- Covers the sawn end of an aluminium rail on a robot tool that reaches between mould halves. It must touch first and leave no mark on polished steel.
- Rail: 18 mm square, corners rounded 0.6 mm.
- Some rails lie side by side at 31 mm centres, both capped.
- A clamp under the rails stands 4 mm below them; the cap must stand out further.
- Room, from the rail's end: 20 mm back along the rail, 5 mm beyond it.
- Fitted and removed by hand, since other parts slide on from the rail's end. No tools or glue.
- Oil mist and release agent, up to 50 °C.
- Quantity: 2400 a year.

The neighbouring rail settles the diameter. At 31 mm centres, 30 mm round caps leave 1 mm between them as moulded. On the rails it is about 0.4 mm, since each rail pushes 18² − 17.2² = 28 mm² of rubber outward and swells its cap to about 30.6 mm. The fitted caps stand about 15.3 − 9 = 6.3 mm out from the rail's faces, so they touch before the clamp at 4 mm.

Silicone is soft against polished steel and suits the warmth, but it may swell in oil and release agent, which wants a test. At 2400 a year a compression mould is worth having. The cap is parted at its mouth, and the outside tapers by 0.3 mm on the radius so that it draws.

The socket is 17.2 mm square, 0.8 mm under the rail. That stretch of about 5% holds the cap without glue. It is 17 mm deep, with a 0.8 mm chamfer at the mouth to start it on the rail. The end wall is 3.5 mm thick, with a 0.4 mm dish, and the outer edge is rounded 2.5 mm so that no corner meets the mould.

The model, in CadQuery:

```python
"""End cap. The mouth lies on z = 0."""

import cadquery as cq

RAIL = 18
RAIL_CORNER = 0.6
CAP_D = 30
CAP_L = 20.5
CAP_END = 3.5
CAP_TAPER = 0.3
CAP_R = 2.5
CAP_GRIP = 0.8  # the socket is this much under the rail
CAP_DISH_D = 19
CAP_DISH = 0.4

socket = (
    cq.Workplane("XY")
    .box(RAIL - CAP_GRIP, RAIL - CAP_GRIP, CAP_L - CAP_END, centered=(True, True, False))
    .edges("|Z")
    .fillet(RAIL_CORNER)
)

cap = (
    cq.Workplane("XZ")
    .polyline(
        [
            (0, 0),
            (CAP_D / 2, 0),
            (CAP_D / 2 - CAP_TAPER, CAP_L),
            (CAP_DISH_D / 2, CAP_L),
            (CAP_DISH_D / 2 - CAP_DISH, CAP_L - CAP_DISH),
            (0, CAP_L - CAP_DISH),
        ]
    )
    .close()
    .revolve(360, (0, 0, 0), (0, 1, 0))
    .faces(">Z")
    .edges(cq.selectors.RadiusNthSelector(-1))
    .fillet(CAP_R)
    .cut(socket)
    .faces("<Z")
    .wires(cq.selectors.LengthNthSelector(0))
    .edges()
    .chamfer(CAP_GRIP)
)

result = cap
```
